Background: a rack piston in a 16 mm air cylinder ends its stroke on an adjustable hard stop, which also holds a shock absorber. Distances count inward from the outer face of the cylinder's end plate.

- The end plate has an M14 x 1.5 thread on the cylinder's axis. A lock nut, 8 mm thick, bears on its outer face.
- The stop face must be settable from 9.5 mm to at least 21 mm inward.
- The absorber has an M10 x 1 body. It is adjusted along the stop's axis and locked by a nut against the stop's outer end.
- The piston rests on the stop with up to 880 N. Air at 8 bar must still reach its face to start the return.
- An identical stop stands 26 mm to the side.
- Set with an open spanner.
- Needed: 1,200 a year.

An M10 absorber inside an M14 thread leaves a thin wall, so strength comes first. The weakest section is the nose, 12 mm outside and 10.5 mm inside: less its air slot it has 23.4 mm², and 880 N puts 38 MPa on it. The sleeve is turned from heat-treated 42CrMo4 hexagon, which also resists hammering at the nose.

It measures 30.3 mm under the head. With the 8 mm lock nut in place, the nose reaches 22.3 mm inward. A relief 2.5 mm wide lets the thread run out under the head.

The M10 x 1 thread fills the outer 16 mm; ahead of it the bore opens to 10.5 mm. The nose is reduced to 12 mm, and a slot 2 mm wide and 0.5 deep across it lets air under the resting piston. The head is a 20 mm hexagon, 6 mm high. Its corners clear those of the neighbouring stop by about 3 mm.

The part in build123d (millimetres):

```python
"""Stop sleeve. The rack lands on its nose, at z = 0, and z runs outward to the head; the absorber screws into it."""

import math
from build123d import *

AIR_SLOT = (2, 0.5)  # lets air under a piston that lies on its stop
STOP_D = 14
STOP_L = 30.3
STOP_AF = 20
STOP_HEAD = 6
STOP_RELIEF = (12, 2.5)  # the sleeve screws in up to its head: 12.8 mm of setting, from 9.5 to 22.3 inward
STOP_NOSE, STOP_BORE, STOP_TAP = (12, 1.5), 10.5, 16
DAMPER_D = 10
ON_END = (Align.CENTER, Align.CENTER, Align.MIN)


def outline(points, plane=Plane.XY):
    with BuildSketch(plane) as sketch:
        with BuildLine():
            Polyline(*points, close=True)
        make_face()
    return sketch.sketch


def half_section(points):
    """The half section of a round piece, from (diameter, z) corners."""
    return outline([(d / 2, z) for d, z in points], Plane.XZ)


def hexagon(af):
    with BuildSketch() as sketch:
        RegularPolygon(af / 2, 6, major_radius=False)
    return sketch.sketch


def hexagon_chamfer(af):
    """The 30 degree cut that takes the corners off a hexagon: its two diameters and its depth."""
    face, over = af - 0.4, 1.2 * af
    return face, over, (over - face) / 2 * math.tan(math.radians(30))


def hexagon_chamfers(af, z0, z1):
    face, over, drop = hexagon_chamfer(af)
    return half_section([(0, z0), (face, z0), (over, z0 + drop), (over, z1 - drop), (face, z1), (0, z1)])


(nose_d, nose_l), (relief_d, relief_w), top = STOP_NOSE, STOP_RELIEF, STOP_L + STOP_HEAD
with BuildPart() as sleeve:
    with Locations((0, 0, STOP_L)):
        add(extrude(hexagon(STOP_AF), amount=STOP_HEAD, mode=Mode.PRIVATE))
    revolve(hexagon_chamfers(STOP_AF, STOP_L, top), Axis.Z, mode=Mode.INTERSECT)
    revolve(half_section([(0, 0), (nose_d, 0), (nose_d, nose_l), (STOP_D, nose_l + (STOP_D - nose_d) / 2), (STOP_D, STOP_L - relief_w), (relief_d, STOP_L - relief_w),
                          (relief_d, STOP_L), (0, STOP_L)]), Axis.Z)
    Box(2 * STOP_D, *AIR_SLOT, align=ON_END, mode=Mode.SUBTRACT)
    Hole(STOP_BORE / 2, top - STOP_TAP)
    Hole(DAMPER_D / 2)

result = sleeve.part
```
